Wall screws inside an electrical enclosure must be shut off, so that no loose live wire can touch them. Each lies at the bottom of a round plastic collar.
- Collar, from its rim: bore 16.1 mm at the rim, narrowing to 16.0 mm at 7.5 mm depth; outside 19 mm.
- The screw head is up to 9 mm wide and may sit 3 mm off centre. Its top is 3.5 mm below the rim.
- The cap goes in by thumb, stays put by itself, and comes out again with a fingernail when the installer fixes the enclosure.
- Number needed: 240,000 a year.

A part that grips by itself and comes out by hand can be a soft plug, so it is moulded in TPE, a rubbery thermoplastic that runs in an ordinary injection mould.

The plug is 16.5 mm across, about 0.4 mm over the bore, and that squeeze holds it. Its last millimetre tapers by 0.5 mm a side to find the hole.

An off-centre screw head reaches 4.5 + 3 = 7.5 mm from the axis, which is under the plug's skirt. The skirt is therefore only 3 mm deep and stops 0.5 mm above the head.

The top is a 1.5 mm disc, 20 mm wide. It covers the collar's rim and overhangs it by 0.5 mm, enough for a nail. The skirt is hollow and starts at the same 1.5 mm, so the wall stays even and the plug can give.

CAD program (CadQuery, mm):

```python
"""Screw cap. A soft plug that shuts a wall screw off from the wiring; its rim overhangs the collar, for a nail."""

import cadquery as cq

STEP = 0.1
COLLAR_D = 16
COLLAR_WALL = 1.5
CAP_T, CAP_SKIRT, CAP_GRIP = 1.5, 3, 0.5

rim, plug = COLLAR_D / 2 + COLLAR_WALL + CAP_GRIP, (COLLAR_D + CAP_GRIP) / 2
cap = (
    cq.Workplane("XZ")
    .polyline([
        (0, 0), (plug - CAP_T, 0), (plug - CAP_T + STEP, -CAP_SKIRT), (plug - CAP_GRIP, -CAP_SKIRT), (plug, 1 - CAP_SKIRT),
        (plug, 0), (rim, 0), (rim - STEP, CAP_T), (0, CAP_T),
    ])
    .close()
    .revolve(360, (0, 0, 0), (0, 1, 0))
)

result = cap
```
